Two uprights at the back of a toy robot stand 24.2 mm apart, face to face, and a battery box hangs on a beam behind them. Please design the piece that joins all three.

Datum is the midpoint between the uprights. From each side a cross axle stub, 4.8 mm over arms of 1.8, reaches in along the common axis to 4.1 mm from the datum. Children must be able to push the stubs in and pull them out, and they must hold by grip alone.

The beam's face lies 4.1 mm behind the axis. A snap pin comes out of it at the datum, square to the stubs. Its shank is 4.7 mm, or 4.98 mm over its four gripping ridges. Its collar is 5.9 mm by 1.6, half sunk in the beam, with its middle plane 4.0 mm behind the axis; its lips, 5.5 mm across, open out 7.0 mm from the collar's middle plane.

The box's lugs start 4.2 mm above the axis. The load is 14 N downward at the pin. 30,000 a year.

The piece is a round bar 23.8 mm long and 7.0 mm thick, with a thicker boss in the middle for the pin.

Each end has a cross socket that starts 4 mm from the middle, so the stub stops 0.1 mm short of its floor. One pair of the socket's arms is 4.72 mm across, 0.08 less than the axle. The stub springs the bar slightly oval and is gripped; the flanks of the arms stop it turning.

The pin hole is 4.9 mm and goes right through 7.8 mm of boss. It is counterbored 6.2 by 0.8 at both faces: the rear one takes the front half of the collar, and the lips open into the front one.

14 N over so short a span is nothing for ABS, so the grip decides the material. Moulded ABS is stiff enough to hold and keeps its size. The mould opens along the pin hole, and two side cores form the sockets.

The model, in CadQuery:

```python
"""Rear connector. Straight connector: a cross socket at each end, a pin hole between them.

The origin is the midpoint between the uprights; x runs along the stubs, y points up and z rearward, along the pin.
"""

import math
import cadquery as cq

PITCH = 8
BEAM_W = 7.4
BEAM_T = 7.8
HOLE = 4.9
CBORE = 6.2
CBORE_H = 0.8
AXLE = 4.8
ARM = 1.8
CLUTCH = 0.08  # interference of the fits that a hand makes and parts; it asks for brick moulds, which hold each size to 0.02
KEYED = 0.04  # clearance of the arms of a cross axle in a cross hole
PLAY = 0.2  # clearance of the system's running fits
DRAFT = 1
DRAFT_FINE = 0.6  # in bores and on deep cores
TAPER = math.tan(math.radians(DRAFT_FINE))
SIDES = (1, -1)


def cross_hole(s):
    """One pair of arms is short, so that the axle springs the hub oval and is gripped; the flanks carry the torque."""
    origin = (s * PITCH / 2, 0, 0)

    def arms(width, height, across):
        rod = cq.Workplane("YZ", origin=origin).circle(across / 2).extrude(s * PITCH)
        return cq.Workplane("YZ", origin=origin).rect(width, height).extrude(s * PITCH).intersect(rod)

    short = arms(2 * AXLE, ARM + KEYED, AXLE - CLUTCH)
    return short.union(arms(ARM + KEYED, 2 * AXLE, AXLE + KEYED))


def pin_hole():
    """The room of a pin hole along z, drafted from the middle and counterbored."""
    seat, mouth = BEAM_T / 2 - CBORE_H, BEAM_T / 2 + PLAY
    bored = [(HOLE / 2 + TAPER * seat, seat), (CBORE / 2 - 2 * TAPER, seat), (CBORE / 2, mouth), (0, mouth)]
    lower = [(r, -z) for r, z in bored[::-1]]
    return (
        cq.Workplane("XZ")
        .polyline([*lower, (HOLE / 2, 0), *bored])
        .close()
        .revolve(360, (0, 0, 0), (0, 1, 0))
    )


hub = cq.Workplane("XY").circle(BEAM_W / 2).extrude(BEAM_T / 2, both=True, taper=DRAFT)
part = (
    cq.Workplane("YZ")
    .cylinder(3 * PITCH - PLAY, BEAM_W / 2 - PLAY)
    .union(hub)
    .cut(pin_hole())
)
for s in SIDES:
    part = part.cut(cross_hole(s))

result = part
```
